One shelf carries a delivery robot's electronics, 1.5 kg in all. From the base's middle on the floor (x right, y back), four M4 spacers support its underside at 154 mm, at (±98, −117) and (±88, 42). It holds a computer with M3 holes ±45, ±48 about (0, −72), a motor driver with ±70, ±42 about (0, 71), a socket bracket at (153, −71) and (171, −53), and two circuit boards whose undersides lie 166 mm up: ±42, ±66 and ±42, 0 about (−146, 30), and ±28, ±36 about (146, 45). Posts of 16 mm pass at (±87, 67) and (±122, ±122), motor cables at (±78, 0). Tyres rise to 152 mm below its sides, covers leave a radius of 237 mm, and the rear panel, its inner face at y = 231, needs backing against a dock's 50 N push; 1,200 a year.

A flat plate does it all. Two overlapping rectangles, 216 × 296 and 392 × 208 mm, reach every unit and leave the four corners free: the posts at (±122, ±122) pass with 6 mm to spare. The other two posts have 19 mm holes.

The thickness comes from the threads. Computer, driver and bracket are screwed straight into the plate, and 4 mm gives M3 eight turns. In 6061-T6 the plate weighs about 1 kg; steel would be three times that.

Only 2 mm separate the plate from the crown of a fully raised tyre, so nothing thicker than a cable tie's strap, about 1.2 mm, may stick out below there. The circuit boards therefore stand on clinch standoffs pressed into 4.2 mm holes, flush underneath.

Two fingers, 10 mm wide, reach back to y = 230. They stop 1 mm short of the rear panel and back it when the dock pushes. Holes of 30 mm take grommets for the motor cables, and pairs of slots take cable ties. The pair at (160, −22) is over a tyre, so its tie's head goes on top.

It is laser cut, then drilled and tapped, and anodised.

The part in CadQuery (millimetres):

```python
"""Board carrier. x and y are the base's; z = 0 is the plate's underside, 154 above the floor."""

import cadquery as cq

SHEET, PLATE = 2, 4  # steel brackets and aluminium plates
REAR_POST_Y = 67
POST_D = 16
FLANGE_X = 87
GROMMET_D = 30
MOTOR_GROMMET_X = 78
SPACER, REAR_SPACER = (98, -117), (88, 42)
COMPUTER_Y = -72
COMPUTER_SCREWS = (45, 48)
DRIVER_Y = 71
DRIVER_SCREWS = (70, 42)
POWER_AT = (-146, 30)
POWER_SCREWS = (42, 66)
CONTROL_AT = (146, 45)
CONTROL_SCREWS = (28, 36)
CARRIER_TIES = {"link 1": (-28, 2), "link 2": (40, 2), "rear": (-66, 134), "docking": (66, 134), "battery": (-94, 134), "camera 1": (-20, -135), "camera 2": (40, -135), "cliff": (160, -22)}
SERVICE_AT = (174, -74)
SERVICE_TURN = 45
SERVICE_FOOT = (13, 17)
REAR_Y = 233
REAR_PROP_X = 32
CLEAR = {3: 3.4, 4: 4.5, 5: 5.5, 6: 6.6, 10: 11}
CLINCH_HOLE = {3: 4.2, 4: 5.4, 5: 6.4}
SIDES = (-1, 1)


def pair(x, *ys):
    return [(s * x, y) for y in ys for s in SIDES]


def four(x, y, about=(0, 0)):
    return [(about[0] + u, about[1] + v) for u, v in pair(x, -y, y)]


REAR_POSTS = pair(FLANGE_X, REAR_POST_Y)
SPACERS = pair(*SPACER) + pair(*REAR_SPACER)
POWER_HOLES = four(*POWER_SCREWS) + pair(POWER_SCREWS[0], 0)
BOARD_SCREWS = [(POWER_AT[0] + x, POWER_AT[1] + y) for x, y in POWER_HOLES] + four(*CONTROL_SCREWS, CONTROL_AT)
UNIT_SCREWS = four(*COMPUTER_SCREWS, (0, COMPUTER_Y)) + four(*DRIVER_SCREWS, (0, DRIVER_Y))
SERVICE = cq.Location((*SERVICE_AT, 0), (0, 0, 90 + SERVICE_TURN))
SERVICE_FEET = [(SERVICE * cq.Location((SERVICE_FOOT[1], s * SERVICE_FOOT[0], 0))).toTuple()[0][:2] for s in SIDES]


def tie_slots(points, high):
    """Two slots with a bridge between them, for a cable tie."""
    centres = [(x, y + 6.5 * s) for x, y in points for s in SIDES]
    return cq.Workplane("XY").pushPoints(centres).rect(8, 4.5).extrude(high).edges("|Z").fillet(2)


# props behind the rear panel
props = (
    cq.Workplane("XY")
    .pushPoints(pair(REAR_PROP_X, REAR_Y - SHEET - 1 - 100 / 2))
    .rect(10, 100)
    .extrude(PLATE)
    .edges("|Z")
    .fillet(2)
)

carrier = (
    cq.Workplane("XY")
    .rect(2 * SPACER[0] + 20, 296)
    .extrude(PLATE)
    .union(cq.Workplane("XY").rect(392, 208).extrude(PLATE))
    .edges("|Z")
    .fillet(8)
    .union(props)
)

for points, d in (
    (pair(MOTOR_GROMMET_X, 0), GROMMET_D),
    (SPACERS, CLEAR[5]),
    (REAR_POSTS, POST_D + 3),
    (BOARD_SCREWS, CLINCH_HOLE[3]),
    (UNIT_SCREWS + SERVICE_FEET, 3),
):
    carrier = carrier.cut(cq.Workplane("XY").pushPoints(points).circle(d / 2).extrude(PLATE))

result = carrier.cut(tie_slots(CARRIER_TIES.values(), PLATE))
```
